This is the rotating output of a small strain wave reducer. All distances run inward from its output face. The customer bolts on with six M3 screws, entering 4 mm, on a 20.5 mm circle, and centres in a 12 mm H7 bore. Sixteen 3 mm balls run round it on a 29.7 mm circle at 5.3 mm, inside a race of 31.4 mm bore, and a seal lip for a 28 mm shaft rides between 0.8 and 2.8 mm. On the inner side a thin steel cup seats at 10.5 mm with a 16.01 mm boss. Six M2.5 screws hold it on an 11.4 mm circle, entering 3 mm, with one 2 mm coiled pin midway between two of them, entering 3.6 mm. The cup's flexing floor begins at 13.3 mm. Loads are 8.3 N m, 1,150 N axial and 300 N radial. Grease must not leak through. Yearly need: 1,500.

Race, seal land and mounting face are one turned piece of 100Cr6. Only the race and the seal land are hardened, so the threads can be tapped in soft steel. The land needs at least 45 HRC, or the lip wears a groove in it and lets grease out.

The 28 mm journal is 7.4 mm long and carries the seal land and the race. Behind it an 18.5 mm neck ends at 12.5 mm, 0.8 mm short of the cup's moving floor. A 16 mm recess, 2 mm deep, takes the boss as a light press fit and centres the cup.

Every hole is blind, to keep the grease in. The M3 drillings stop about 1 mm before the journal's inner face, and the M2.5 drillings about 0.9 mm above the centring bore, which is therefore 4.5 mm deep. The M3 threads stay 1.6 mm from the race and 2.25 mm from the seal land, clear of the hardened zone. The pin's hole is 2.05 mm, so the coil grips but can give for small position errors.

CAD program (FreeCAD, mm):

```python
"""Output flange L. Inner race, seal land and the customer's mounting face in one piece"""

import FreeCAD as App
import Part
from FreeCAD import Vector
from math import cos, radians, sin, sqrt, tan

OUTPUT_HOLE_ANGLE = 90
CONTACT_ANGLE = 30  # four-point contact, with balls graded for a light preload
ARCH = 0.54  # radius of a race's flank, in ball diameters
NECK_RADIUS = 0.5  # on the output flange, and behind the ring gear
PIN_SUNK = 0.6  # the spring pin below the cup's floor
PIN_OVER = 0.05
LEAD_IN = 0.3  # on spigots and on the hub's nose
BREAK = 0.1  # a broken edge
PITCH = {1.6: 0.35, 2: 0.4, 2.5: 0.45, 3: 0.5, 4: 0.7, 6: 1}  # ISO metric coarse
DRILL_POINT, CARBIDE_POINT = 118, 140

edge = 0.4  # lead-in chamfers
# gears
cup_floor = 16.5
boss_d = 16
boss_t = 3
cup_screws = 6
cup_screw = (2.5, 6)
cup_pin = (2, 6)  # ISO 8750, between two screws
cup_circle = 11.4
# output bearing and flange
race_front = 22.6
race_bore = 31.4
ball_row = 24.7
ball = 3
journal_d = 28
neck_d = 18.5
recess = 2  # centres the cup's boss
output_face = 30
output_pilot = (12, 4.5)  # H7
output_holes = 6
output_thread = (3, 4)
output_circle = 20.5

cup_pin_angle = 180 / cup_screws
ball_circle = (journal_d + race_bore) / 2
boss_seat = output_face - cup_floor - boss_t
cup_thread = cup_screw[1] - boss_t
cup_pin_depth = cup_pin[1] + PIN_SUNK - boss_t
cup_pin_hole = cup_pin[0] + PIN_OVER


def revolved(*parts):
    """The solid turned about the z axis from the edges and wires of its half section."""
    return Part.Face(Part.Wire(parts)).revolve(Vector(0, 0, 0), Vector(0, 0, 1), 360)


def blind_hole(*steps, point=DRILL_POINT):
    """A blind hole from z = 0 down: (diameter, depth) of each step, and the drill's point."""
    corners, top = [Vector(0, 0, 0)], 0
    for d, depth in steps:
        corners += [Vector(d / 2, 0, -top), Vector(d / 2, 0, -depth)]
        top = depth
    corners.append(Vector(0, 0, -top - steps[-1][0] / 2 / tan(radians(point / 2))))
    return revolved(Part.makePolygon(corners + corners[:1]))


def tap_depths(d, engaged):
    """How deep a blind thread is tapped and drilled for a screw that goes in so far."""
    return engaged + 1.5 * PITCH[d], engaged + 3.2 * PITCH[d]


def tapped_hole(d, engaged):
    tapped, drilled = tap_depths(d, engaged)
    return blind_hole((d, tapped), (d - PITCH[d], drilled))


def polar(r, degrees):
    return r * cos(radians(degrees)), r * sin(radians(degrees))


def arch_depth(z):
    """How far a race lies from the circle of ball centres, at z beside the row: two arcs that meet in a gothic arch."""
    r = ARCH * ball
    across, along = polar(r - ball / 2, CONTACT_ANGLE)
    return sqrt(r**2 - (abs(z) + along) ** 2) - across


def raceway(z):
    """The groove of the inner race of the output bearing."""
    reach = ball / 2 * 0.98
    at = lambda dz: Vector(ball_circle / 2 - arch_depth(dz), 0, z + dz)
    return revolved(
        Part.Arc(at(-reach), at(-reach / 2), at(0)).toShape(),
        Part.Arc(at(0), at(reach / 2), at(reach)).toShape(),
        Part.LineSegment(at(reach), at(-reach)).toShape(),
    )


def output_flange_body():
    """z = 0 on the output face."""
    pilot_r, pilot_depth = output_pilot[0] / 2, output_pilot[1]
    journal_r, neck_r, boss_r = journal_d / 2, neck_d / 2, boss_d / 2
    shoulder, top = output_face - race_front, boss_seat + recess
    outline = [
        Vector(neck_r, 0, shoulder + NECK_RADIUS),
        Vector(neck_r, 0, top - edge),
        Vector(neck_r - edge, 0, top),
        Vector(boss_r + LEAD_IN, 0, top),
        Vector(boss_r, 0, top - LEAD_IN),
        Vector(boss_r, 0, boss_seat),
        Vector(0, 0, boss_seat),
        Vector(0, 0, pilot_depth),
        Vector(pilot_r, 0, pilot_depth),
        Vector(pilot_r, 0, edge),
        Vector(pilot_r + edge, 0, 0),
        Vector(journal_r - edge, 0, 0),
        Vector(journal_r, 0, edge),
        Vector(journal_r, 0, shoulder - BREAK),
        Vector(journal_r - BREAK, 0, shoulder),
        Vector(neck_r + NECK_RADIUS, 0, shoulder),
    ]
    inset = NECK_RADIUS * (1 - cos(radians(45)))
    neck_fillet = Part.Arc(outline[-1], Vector(neck_r + inset, 0, shoulder + inset), outline[0])
    return revolved(Part.makePolygon(outline), neck_fillet.toShape())


flange = output_flange_body().cut(raceway(output_face - ball_row))

output_hole = tapped_hole(*output_thread).rotated(Vector(0, 0, 0), Vector(1, 0, 0), 180)
cup_hole = tapped_hole(cup_screw[0], cup_thread)
pin_hole = blind_hole((cup_pin_hole, cup_pin_depth), point=CARBIDE_POINT)

holes = []
for i in range(output_holes):
    x, y = polar(output_circle / 2, OUTPUT_HOLE_ANGLE + i * 360 / output_holes)
    holes.append(output_hole.translated(Vector(x, y, 0)))
for i in range(cup_screws):
    x, y = polar(cup_circle / 2, i * 360 / cup_screws)
    holes.append(cup_hole.translated(Vector(x, y, boss_seat)))
x, y = polar(cup_circle / 2, cup_pin_angle)
holes.append(pin_hole.translated(Vector(x, y, boss_seat)))

result = flange.cut(holes)
Part.show(result)
```
